- The fixed friction face of a motor's holding brake, on the side away from the magnet.
- Datum: its rubbing face, on the shaft's axis.
- A lining ring of 84 to 108 mm presses on that face with 1,206 N and brakes with up to 26 N m.
- The lined disc's hub, 68 mm in diameter, turns through the middle.
- Behind the plate stand three spacer tubes, 9 mm outside and 5.2 mm inside, on a 120 mm circle at 90°, 210° and 330°. An M5 screw passes through each into the magnet body.
- Potted windings begin 7.8 mm in front of the rubbing face; nothing may touch them.
- Cables pass outside a diameter of 144 mm.
- Dry, with lining dust.
- 3,000 a year.

Only 7.8 mm separates the rubbing face from the winding, and plate and screw heads must share it. I make the plate 4.8 mm thick and sink the screws flush, which leaves 3 mm of air.

It is laser cut from S235, drilled and countersunk in a jig, then ground on both faces so that the lining meets a flat surface. Phosphating protects it.

- **Bore:** 72 mm clears the turning hub by 2 mm all round, and still supports the whole lining from 84 mm outward.
- **Outside:** 135 mm holds the countersinks with 1.9 mm of edge and stays clear of the cables.
- **Holes:** three of 5.5 mm, countersunk to 11.2 mm from the front. The conical heads centre the plate. Below each cone about 2 mm of straight hole remains.

The springs' 1,206 N pulls each M5 screw with about 400 N, which is light for that size.

The model, in build123d:

```python
"""Brake plate. Its origin lies in its front face, where the screw heads sit; z points to the magnet, and the rubbing face is at z = PLATE_T."""

import math
from build123d import *

CLEAR = {4: 4.5, 5: 5.5, 6: 6.6, 8: 9}
PLATE_T = 4.8
PLATE_D = 135
PLATE_BORE = 72
BRAKE_PCD = 120
SPACERS = 3
SPACER_START = 90
PLATE_THREAD = 5
PLATE_CSK_D = 11.2


def polar(r, angle):
    return (r * math.cos(math.radians(angle)), r * math.sin(math.radians(angle)))


def circle_of(d, count, start=0):
    return [polar(d / 2, start + 360 * k / count) for k in range(count)]


SPACER_PLACES = circle_of(BRAKE_PCD, SPACERS, SPACER_START)


def contour(*corners):
    """(diameter, z) points of a turned contour; a third number chamfers that corner."""
    points = []
    for k, (d, z, *cut) in enumerate(corners):
        if not cut:
            points.append((d, z))
            continue
        for other in (corners[k - 1], corners[(k + 1) % len(corners)]):
            run = math.hypot((other[0] - d) / 2, other[1] - z)
            points.append((d + (other[0] - d) * cut[0] / run, z + (other[1] - z) * cut[0] / run))
    return points


def section(*corners):
    """The half section of a turned shape, to be revolved about z."""
    points = [(d / 2, z) for d, z in contour(*corners)]
    if sum(a[0] * b[1] - a[1] * b[0] for a, b in zip(points, points[1:] + points[:1])) < 0:
        points.reverse()
    with BuildSketch(Plane.XZ) as half:
        Polygon(*points, align=None)
    return half.sketch


def band(bore, outside, z, width):
    """The section of a plain ring or groove."""
    return section((bore, z), (outside, z), (outside, z + width), (bore, z + width))


def facing(points, z, up=True):
    """Places on a face at z that looks to the rear (up) or to the front."""
    return [Location((x, y, z), (0 if up else 180, 0, 0)) for x, y in points]


with BuildPart() as plate:
    revolve(band(PLATE_BORE, PLATE_D, 0, PLATE_T), Axis.Z)
    with Locations(*facing(SPACER_PLACES, 0, up=False)):
        CounterSinkHole(CLEAR[PLATE_THREAD] / 2, PLATE_CSK_D / 2, counter_sink_angle=90)

result = plate.part
```
